Light from inside the robot's plastic nose cap leaves through openings in its roof and front wall. One lens must cover both on the left side and spread the light as a white strip.

Datum: x from the robot's centre, y back from the nose tip, z up from the cap's rim.

- Roof: z 44.6 at x 205, falling outward at 6°. It meets the wall in a 9 mm radius.
- Front wall at x 205: y 18 at the rim, turned 15° outward in plan and leaning back 3°. In plan it is bowed at a radius of 500 mm.
- Wall opening: 14 wide and 22 high, centred at x 205, z 17.
- Roof opening: a 10 mm slot whose end centres lie 25 and 135 mm along a line from x 205, y 53. The line runs outward, swung 30° to the rear.

It sees knocks, cleaning and -25 to +40 °C. There is no load. We build 300 robots a year.

Both openings can share one strip if it wraps over the cap's brow. I cut it from 2 mm acrylic by laser and bend it hot over a form, once, to the brow's 9 mm radius. A moulded lens would need a tool that 300 a year don't justify.

The upright leg is 26 mm wide and runs down to the rim. The skewed bend sets it nearly 2 mm outward, so it laps the 14 mm opening by 4 mm on the inner side and 7.5 mm on the outer. On the roof the strip goes straight back to the knee at y 53, then turns outward along the slot. That leg is 20 mm wide and 150 long, which leaves a 5 mm border beside the slot and 10 mm beyond its end for adhesive.

The bend line is slightly skewed, because the roof falls outward while the wall turns away in plan. Both legs therefore lie along their faces, with 0.3 mm for the bond on the roof. The wall bows away from the flat upright leg, so the bond there grows from 0.15 mm at x 205 to 0.4 mm at the leg's outer edge. The corners on the roof are rounded, since sharp ones start cracks in acrylic.

CAD program (build123d, mm):

```python
"""Left head lens. Here y runs back from the robot's middle, with the nose tip at -675, and z up from the ground, with the cap's rim at 120."""

import functools
from math import asin, cos, radians, sin, tan
from build123d import *

HALF_LENGTH = 675
NOSE_KNEE = 160
NOSE_ANGLE = 20
NOSE_R = 500
CAP_Z = 120
CAP_DRAFT = 3
CAP_EDGE_R = 9
CAP_CREST = 167
CAP_CREST_X = 182
CAP_SLOPE = 6
LENS_X, LENS_W, LENS_T, LENS_KNEE_Y, LENS_ANGLE, LENS_LEG = 205, 26, 2, 622, 30, 150
BOND_LINE = 0.3


def outline(corners):
    """A polygon; a corner (x, y, r) is rounded."""
    with BuildSketch() as sketch:
        Polygon(*[c[:2] for c in corners], align=None)
        for x, y, r in [c for c in corners if len(c) == 3]:
            fillet(sketch.vertices().sort_by_distance((x, y, 0))[0], r)
    return sketch.sketch


def fold(plane, start, end, angle, t, r):
    """Adds a bend on the left of the edge start-end of a flat on plane, and gives the flange's plane: x along the edge, y outward."""
    a, b = plane.from_local_coords(start), plane.from_local_coords(end)
    way, up = (b - a).normalized(), plane.z_dir
    centre = a + up * (t + r if angle > 0 else -r)
    edge_face = Face(Wire.make_polygon([a, b, b + up * t, a + up * t]))
    revolve(edge_face, Axis(centre, way if angle > 0 else -way), abs(angle))
    turn = Axis((0, 0, 0), way)
    return Plane(centre + (a - centre).rotate(turn, angle), way, up.rotate(turn, angle))


def flat(plane, corners, t, mode=Mode.ADD):
    """Extrudes an outline from plane by t."""
    extrude(plane * outline(corners), t, dir=plane.z_dir, mode=mode)


def cap_height(x):
    return CAP_CREST - (x - CAP_CREST_X) * tan(radians(CAP_SLOPE))


def lens_foot():
    """Where a lamp strip meets the cap's rim, and the bow of the nose there."""
    bow = asin((LENS_X - NOSE_KNEE) / NOSE_R + tan(radians(NOSE_ANGLE / 2)))
    return Vector(LENS_X, NOSE_R * (1 - cos(bow)) - HALF_LENGTH, CAP_Z), bow


@functools.cache
def make_left_lens():
    """A lamp strip, bent hot over the cap's brow."""
    slope, draft = radians(CAP_SLOPE), radians(CAP_DRAFT)
    roof = Plane((LENS_X, 0, cap_height(LENS_X)), (cos(slope), 0, -sin(slope)), (sin(slope), 0, cos(slope))).offset(BOND_LINE)
    rim, bow = lens_foot()
    face = Vector(sin(bow) * cos(draft), -cos(bow) * cos(draft), sin(draft))
    half = LENS_W / 2

    def brow(u):
        centre = roof.from_local_coords((u, 0, -CAP_EDGE_R))
        return u, (BOND_LINE / 2 - CAP_EDGE_R - face.dot(centre - rim)) / face.Y

    leg, across = Vector(1, 0).rotate(Axis.Z, LENS_ANGLE), Vector(0, 10).rotate(Axis.Z, LENS_ANGLE)
    tip = Vector(0, -LENS_KNEE_Y) + leg * LENS_LEG
    mitre = half * leg.Y / leg.X - across.length / leg.X
    with BuildPart() as part:
        flat(roof, [brow(-half), brow(half), (half, mitre - LENS_KNEE_Y, 3), (*tuple(tip - across)[:2], 4), (*tuple(tip + across)[:2], 4), (-half, -mitre - LENS_KNEE_Y, 10)], LENS_T)
        front = fold(roof, brow(half), brow(-half), -face.get_angle(roof.z_dir), LENS_T, CAP_EDGE_R)
        width = (Vector(brow(half)) - Vector(brow(-half))).length
        fall = (face * face.Z - Vector(0, 0, 1)).normalized()
        tops = [front.from_local_coords((u, 0)) for u in (width, 0)]
        flat(front, [(0, 0), (width, 0), *[tuple(front.to_local_coords(p + fall * ((CAP_Z - p.Z) / fall.Z)))[:2] for p in tops]], LENS_T)
    return part.part


result = make_left_lens()
```
